Two guide rods of a weight stack hang from a bridge near the top of the tower, and the bridge has to come off so that plates can be threaded on. The datum is the cable's axis, midway between the rods, which are 150 apart with M8 threads in their tops. The bridge lies on two lugs with M8 threads at 189 left and 188 right, both 18 behind the datum. Below it hangs a parking bracket, held by M8 screws at 15 and 70 right, 41 behind. A cover's clip needs an M6 thread at 142 right, 37 behind. The cable's end fitting, 20 across its corners, must pass through. Rods and parked weights together are 11 kg. The tower leaves 412 in length, and 43 to front and rear of the lugs' line. 300 a year.

The load is small, about 110 N, so a flat plate will do. I take 6 mm S235, 406 x 72. At mid-span, where the cable's hole leaves 48 mm of width, 110 N over 377 mm between the lug screws gives 36 MPa.

The plate is centred on the lugs' line, 18 behind the cable, so all the rear fixings lie inside it. Its length leaves a few millimetres in all between the tower's tubes, enough to lift it in and out from behind.

The hole for the cable is 24 mm, so the finished cable can be threaded through with its end fitting on. The rods, lugs and parking bracket get plain 9 mm holes for M8 screws; their play takes up the errors of a welded tower. Only the clip's hole is tapped, M6, so that its screw goes in from above without a nut.

The plate is laser-cut, then drilled and tapped, and coated with the thread masked.

CAD program (FreeCAD, mm):

```python
"""Rod plate.

x runs right from the outer face of the tower's left tube, y to the rear from
the lugs' line and z up from the plate's underside. The cable's axis, the
brief's datum, is at x = 257.5, y = -18.
"""

import math
import FreeCAD as App
import Part
from FreeCAD import Vector

THIN = 50
FLANGE = 8
M8 = 9
TOWER_L = 515
HEIGHT = 1558
TOWER_R = 175
HEADER_Z = 1372
STACK_U, STACK_V = TOWER_L / 2, -18
ROD_GAP = 150
ROD_TOP = HEADER_Z + FLANGE
ROD_PLATE, LUG = (406, 72, 6), 38
STEM_CLEAR = 24
INCREMENT = (200, 32, 40)
PARK_V = STACK_V + INCREMENT[2] / 2 + 2
PARK_FLANGE = 30
PARK_SCREWS = (15, 70)
SHROUD_V = 46
CLIP_HOLES = (27, 24)
COVER_CLIPS = (1440, 300, 400)  # on the upright, under the top tube and on the rod plate
RODS = (-ROD_GAP / 2, ROD_GAP / 2)

CLIP_V = SHROUD_V - CLIP_HOLES[0]
LUG_LENGTH = LUG - (TOWER_R - THIN / 2) + math.sqrt((TOWER_R - THIN / 2) ** 2 - (ROD_TOP - HEIGHT + THIN / 2 + TOWER_R) ** 2)
LUG_U = (THIN + LUG_LENGTH / 2, TOWER_L - THIN - LUG + LUG_LENGTH / 2)
PARK_HOLES = [(STACK_U + u, PARK_V + PARK_FLANGE - 11) for u in PARK_SCREWS]


def hole(u, v, diameter):
    return Part.makeCylinder(diameter / 2, ROD_PLATE[2] + 2, Vector(u, v, -1))


bridge = Part.makeBox(*ROD_PLATE, Vector(STACK_U - ROD_PLATE[0] / 2, -ROD_PLATE[1] / 2, 0))
corners = [e for e in bridge.Edges if e.BoundBox.ZLength > ROD_PLATE[2] / 2]
bridge = bridge.makeFillet(5, corners)

points = [(STACK_U + u, STACK_V) for u in RODS] + [(u, 0) for u in LUG_U] + PARK_HOLES
holes = [hole(u, v, M8) for u, v in points]
holes.append(hole(STACK_U, STACK_V, STEM_CLEAR))
holes.append(hole(COVER_CLIPS[2], CLIP_V, 6))
bridge = bridge.cut(holes)

result = bridge
Part.show(result)
```
